This part closes the lower end of a reverse osmosis housing and leads two streams out of it. Datum: its underside, on the housing's axis.

- Barrel above: 100 mm outside, 78 mm bore, joined for good and tight at 8 bar.
- Membrane element: its centre tube, 17 mm, brings the permeate. It has two 2 mm O-rings in 13.8 mm grooves, centred 7.3 and 13.3 mm from its end. The element's 75 mm body begins 26 mm from that end, and the concentrate collects below it.
- Two push-fit elbows from below, one per stream: G1/4 stems 9 mm long, bodies 18 mm wide. Both lead off to the same side.

The element is pushed in from above without sight of the socket. The water is at 5 to 45 °C and must not pick up metal or glue. We make 400 housings a year.

PP is clean in water and can be welded to a PP barrel without glue, so the base is turned from PP bar. At 400 a year that avoids a mould.

The joint is a flat ring of the barrel's own section, 25 mm up. A 77.8 mm spigot, 10 mm high, centres it in the bore. At 8 bar the ring carries 0.8 x 4,778 / 3,076 = 1.2 MPa.

In the middle a G1/4 port goes 14 mm up. Above it the bore widens to 17.2 mm, so the element's tube stands on the step. Its O-rings are squeezed from 2 to 1.7 mm, or 15%. A flared mouth, 21 mm across and 5 mm deep, guides the tube in. The element's 75 mm body can lie 1.5 mm off the axis in the 78 mm bore, and the tube's end a little more when the element tilts. A 19.2 mm mouth would take the 17 mm tube only up to 1.1 mm off; beyond that it would land on the rim. This one takes the tube up to 2 mm off, and starts 30 mm up, still above the upper O-ring at 27.3 mm.

With the tube seated, the element's body stays 5 mm above the base, and the concentrate flows through that gap to the second port. This lies 26 mm off the axis, so that the two 18 mm elbows fit side by side.

The model, in build123d:

```python
"""RO base."""

from build123d import *

G14 = 13.16
G14_DRILL = 11.8
RO_D = 100
RO_BORE = 78
RO_BASE_H = 25
RO_CONC = 26
RO_STEM = 17.2
RO_SEAT = 14
RO_FLARE = (21, 5)  # width and depth; it catches the tube of an element that lies off the axis
RO_BASE = [(RO_D, 0), (RO_D, RO_BASE_H), (RO_BORE - 0.2, RO_BASE_H), (RO_BORE - 0.2, 35)]


def turned(*outline):
    """A round body about z, from its (diameter, z) outline."""
    with BuildPart() as part:
        with BuildSketch(Plane.XZ):
            Polygon((0, outline[0][1]), *[(d / 2, z) for d, z in outline], (0, outline[-1][1]), align=None)
        revolve(axis=Axis.Z)
    return part.part


def cut(*solids):
    add(list(solids), mode=Mode.SUBTRACT)


top = RO_BASE[-1][1]
with BuildPart() as part:
    add(turned(*RO_BASE))
    cut(turned((G14, 0), (G14, RO_SEAT), (RO_STEM, RO_SEAT), (RO_STEM, top - RO_FLARE[1]), (RO_FLARE[0], top)),
        Pos(RO_CONC, 0) * turned((G14, 0), (G14, RO_SEAT), (G14_DRILL, RO_SEAT), (G14_DRILL, top)))

result = part.part
```
